- Job: an electrical contact on the underside of a floor-cleaning robot. A sprung pin of the charging dock presses on it and brings 20 V at up to 1 A.
- Seat: a flat plastic floor 2 mm thick. Datum is the middle of its outer face. Two slots go through it, each 5 mm long and 1.2 mm wide, centred 8.85 mm ahead of and behind the datum.
- Inside, a lead is soldered on close to the front slot.
- The robot parks by itself, so the pin may land up to 7 mm off the datum in any direction.
- Room: 23 mm fore and aft, and 1 mm below the seat's face.
- It slides over dust and damp floors, and must stay bright through years of docking.
- 120,000 a year.

The pin may land 7 mm off in any direction, so the face is 19.5 by 16.7 mm with 1.5 mm corners. It has to conduct, fold and take solder, which suits brass. I stamp it from 0.3 mm strip in a progressive die and plate it with nickel against damp and wear.

It needs no screws. A tab 4 mm wide stands up at the front and rear edges, passes through its slot with 0.5 mm to spare at each end, and is folded inward over the 2 mm floor. The folded part is 3 mm long and grips about 2.3 mm of plastic beside the slot. The front tab also gives the lead its soldering place. One tab has a section of 4 × 0.3 = 1.2 mm², ample for 1 A. The bends have a 0.3 mm inside radius, equal to the thickness, which brass takes without cracking. They also set the face's length fore and aft. On a 16 mm face they would begin 8 mm from the middle and the slots only at 8.85 − 0.6 = 8.25 mm, so the slots' edges would stand 0.13 mm into the brass and the plate couldn't lie flat. With 16.7 mm the bends begin at 8.35 mm, which leaves 0.1 mm at each edge for the tolerances of plate and floor.

CAD program (OpenSCAD, mm):

```openscad
// Charging pad. A plate with two tabs that pass through the plastic floor and are folded over inside.
//
// The origin is the middle of the face that the pin touches, 0.3 below the datum on the floor's outer face; z points up into the robot and -y forward.

$fn = 96;

LUG = 2;  // thickness of the plastic floor that the tabs grip
PAD = [19.5, 16.7];  // the bends begin 0.1 beyond the slots' inner edges
PAD_R = 1.5;
PAD_T = 0.3;
PAD_TAB = [4, 3];  // width and folded length
PAD_BEND_R = 0.3;

folded = true;

eps = 0.01;
t = PAD_T;
r = PAD_BEND_R;
half = PAD[1] / 2;
high = LUG + PAD_T;
edge = half + r + t;
top = high + PAD_TAB[1] - 2 * r - t + PI / 2 * (r + t / 2);  // height of the tab before folding

// Points on a quarter circle or any other arc, from angle a0 to a1.
function arc(centre, radius, a0, a1, steps = 24) =
    [for (i = [0:steps])
        let (a = a0 + (a1 - a0) * i / steps)
        centre + radius * [cos(a), sin(a)]];

// The tab beyond the bend at the plate, from its outer side to its inner side.
function folded_end() = concat(
    arc([half, high - r], r + t, 0, 90),
    [[edge - PAD_TAB[1], high + t], [edge - PAD_TAB[1], high]],
    arc([half, high - r], r, 90, 0)
);

function straight_end() = [[edge, top], [edge - t, top]];

// One tab in (y, z), rooted in the plate.
module tab() {
    polygon(concat(
        [[half - eps, 0]],
        arc([half, r + t], r + t, -90, 0),
        folded ? folded_end() : straight_end(),
        arc([half, r + t], r, 0, -90),
        [[half - eps, t]]
    ));
}

// A sketch in (y, z) drawn along x.
module along_x(length) {
    rotate([90, 0, 90])
        linear_extrude(length, center = true)
            children();
}

union() {
    linear_extrude(t)
        offset(r = PAD_R)
            square([PAD[0] - 2 * PAD_R, PAD[1] - 2 * PAD_R], center = true);

    along_x(PAD_TAB[0]) {
        tab();
        mirror([1, 0]) tab();
    }
}
```
